- Fixed eye on a cabinet handle: with a padlock through it, the lever can't lift.
- Datum: the eye's seat in the plastic dish; heights are from there, outwards.
- Shackle: 12 mm, lying across the lever, whose face is at height 20.
- Lever: it lifts off over the eye through a slot 6.3 wide and 23.5 long, which reaches 10 above the eye's centre line and 13.4 below it.
- Below height 16 the passage is 10 wide.
- Dish: socket 3 deep, to key the eye against turning. An M5 x 10 screw comes from behind and enters 6.2 past the seat.
- Load: 500 N outwards on the shackle; expect pliers and saws.
- Rain and sun, always in view.
- 50,000 a year.

Pliers and weather rule out plastic and plated zinc, so the eye is stainless 304. Its flat bar and round root are investment cast in one piece, then tapped and polished.

The bar is 5 thick, which leaves 0.65 a side in the lever's slot, and 16.4 wide. The hole is 12.3, centred at height 26.5. Its lower edge is then at 20.35, just above the lever's face, so the shackle holds the lever down with little slack.

Beside the hole 2.05 of rim is left on each side. With the rounded edges that is about 18.5 mm² in all: 500/18.5 = 27 MPa on average. The crown also bends, so the pull is to be tested.

A 5 mm bar can't hold an M5 thread, so a 9 mm round root, 12 high, surrounds it. The thread is 7.6 deep and doesn't break through. Bar and root together also key the eye in its socket.

The model, in CadQuery:

```python
"""Padlock eye."""

import cadquery as cq

EYE_Z = 34.5
EYE_W = 16.4
EYE_T = 5
EYE_HOLE = 12.3
EYE_SEAT = 8
ROOT_D = 9
ROOT_TOP = 20
EYE_TAP = 7.6
EYE_DRILL = 9


def cross_pin(d, x0, x1, y, z):
    return cq.Workplane("YZ", origin=(x0, y, z)).circle(d / 2).extrude(x1 - x0)


centre = EYE_Z - EYE_SEAT
root = (
    cq.Workplane("XY")
    .circle(ROOT_D / 2)
    .extrude(ROOT_TOP - EYE_SEAT)
    .faces(">Z")
    .edges()
    .fillet(1.5)
)
eye = (
    cq.Workplane("YZ", origin=(-EYE_T / 2, 0, 0))
    .moveTo(-EYE_W / 2, 0)
    .lineTo(EYE_W / 2, 0)
    .lineTo(EYE_W / 2, centre)
    .threePointArc((0, centre + EYE_W / 2), (-EYE_W / 2, centre))
    .close()
    .extrude(EYE_T)
    .faces("|X")
    .edges("not <Z")
    .fillet(1.5)
    .cut(cross_pin(EYE_HOLE, -EYE_T, EYE_T, 0, centre))
    .faces("|X")
    .edges(cq.selectors.RadiusNthSelector(0))
    .chamfer(0.25)
    .union(root)
    .cut(cq.Workplane("XY").circle(5 / 2).extrude(EYE_TAP))  # M5
    .cut(cq.Workplane("XY").circle(4.2 / 2).extrude(EYE_DRILL))
)

result = eye
```
